The battery of a pool robot is fixed to the lid of its sealed motor box, so that both go in together from below. Design what holds it there. Datum: the pack's middle in x and y, z as heights in the robot, mm.

The pack weighs 0.72 kg and measures 130 in x, 68 in y and 37 in height. It stands on a foam pad 1.5 thick, and its top is at z 69.7 when the pad is squeezed to 1. A low frame on the lid stops it from sliding. Two pillars on the lid, 7 across with tops at z 40, stand at x ±73, y 0 and take 3.5 mm tapping screws from above.

A circuit board 74 wide hangs over the pack with its underside at z 76 and low components under it. The robot climbs walls and is turned over for cleaning, so the pack can pull away from the lid with its weight, 7 N. Dry, warm air. 20,000 a year.

The pack must not lift, and nothing may touch the board. A bridge over the pack does it with two screws. I mould it in PC-ABS, which stays tough in a warm box and doesn't conduct, so a chafed wrap can't short on it.

The band is 20 wide and 2.5 thick. Its top is at z 72.2, which leaves 3.8 under the board. Its legs clear the pack by 0.9 at the feet and 0.4 at the top, because they lean for draft. The feet rest on the pillars, with 3.9 holes for the screws.

A thin band would open at its corners when the pack pulls on it. Two ribs, 2.4 thick at the feet and 1.6 at the top, stiffen each corner. They rise to z 76.2, higher than the board's underside, so they start at x 40, outside its edge at 37. The whole shape draws straight out of a mould that parts along its underside.

CAD program (build123d, mm):

```python
"""Battery strap. Holds the pack down on its pad, so that it goes into the box with the lid and touches nothing else. Ribs stiffen its corners, clear of the board."""

from math import atan2, cos, radians, tan
from build123d import *

CUT = Mode.SUBTRACT
KEEP = Mode.INTERSECT
SIDES = (1, -1)
wall = 2.5
draft = 0.6
box_floor = 27.5
cell_d = 18.6
lid_ribs, strap_x, strap_z = box_floor + 4, 73, 40


def cone(at, way, length, d0, d1=None):
    """A boss, peg or hole from at along way, d0 across at its start and d1 at its end."""
    plane = Plane(at, z_dir=way)
    return Solid.make_cylinder(d0 / 2, length, plane) if d1 in (None, d0) else Solid.make_cone(d0 / 2, d1 / 2, length, plane)


def outline(points, radius=0, inset=0, z=0):
    """A closed counter-clockwise outline at height z with round corners, moved in by inset."""
    corners, edges, count = [Vector(*p[:2], z) for p in points], [], len(points)
    ends = []
    for k, p in enumerate(corners):
        a, b = (p - corners[k - 1]).normalized(), (corners[(k + 1) % count] - p).normalized()
        turn = atan2(a.cross(b).Z, a.dot(b))
        inward, side = Vector(-a.Y - b.Y, a.X + b.X).normalized(), 1 if turn > 0 else -1
        r = points[k][2] if len(points[k]) > 2 else radius
        p, r = p + inward * (inset / cos(turn / 2)), r and max(r - side * inset, 0.3)
        back = r * tan(abs(turn) / 2)
        ends.append((p - a * back, p + inward * side * r * (1 / cos(turn / 2) - 1), p + b * back, r))
    for k, (start, middle, end, r) in enumerate(ends):
        if r:
            edges.append(Edge.make_three_point_arc(start, middle, end))
        edges.append(Edge.make_line(end, ends[(k + 1) % count][0]))
    return Wire(edges)


def drafted(points, z0, z1, angle=draft, radius=0, inset=0, plane=Plane.XY):
    """The outline raised from z0 to z1; it narrows toward z1 by angle a side."""
    low = outline(points, radius, inset, z0)
    if not angle:
        return plane * Solid.extrude(Face(low), (0, 0, z1 - z0))
    return plane * Solid.make_loft([low, outline(points, radius, inset + abs(z1 - z0) * tan(radians(angle)), z1)], ruled=True)


def oblong(x0, x1, y0, y1):
    x0, x1, y0, y1 = *sorted((x0, x1)), *sorted((y0, y1))
    return [(x0, y0), (x1, y0), (x1, y1), (x0, y1)]


def mirrored(*shapes):
    return [*shapes, *(s.mirror(Plane.YZ) for s in shapes)]


UP = (0, 0, 1)
pack_x = 3.5 * cell_d
pack_low = lid_ribs + 1
pack_top = pack_low + 2 * cell_d - 0.02


def strap_room(grow=0):
    return drafted(oblong(-pack_x - 0.9 - grow, pack_x + 0.9 + grow, -20, 20), strap_z, pack_top + grow, 1)


board_size = (74, 84)

top = pack_top + wall
rib = [(board_size[0] / 2 + 3, top), (board_size[0] / 2 + 3, top - 1), (pack_x, top - 1), (pack_x + 2, strap_z + 1), (strap_x - 1, strap_z + 1), (strap_x - 2, top + 4), (pack_x - 8, top + 4)]
with BuildPart() as strap:
    add(strap_room(wall))
    add(drafted(oblong(-strap_x - 5, strap_x + 5, -20, 20), strap_z, strap_z + wall, 1))
    add(mirrored(*(drafted(rib, -12, 12, 0, plane=Plane.XZ) & drafted(oblong(0, 100, s * 7.6, s * 10), strap_z, top + 4) for s in SIDES)))
    add(drafted(oblong(-100, 100, -10, 10), strap_z, top + 4), mode=KEEP)
    add([strap_room(), *(cone((s * strap_x, 0, strap_z), UP, 3, 3.9) for s in SIDES)], mode=CUT)

result = strap.part
```
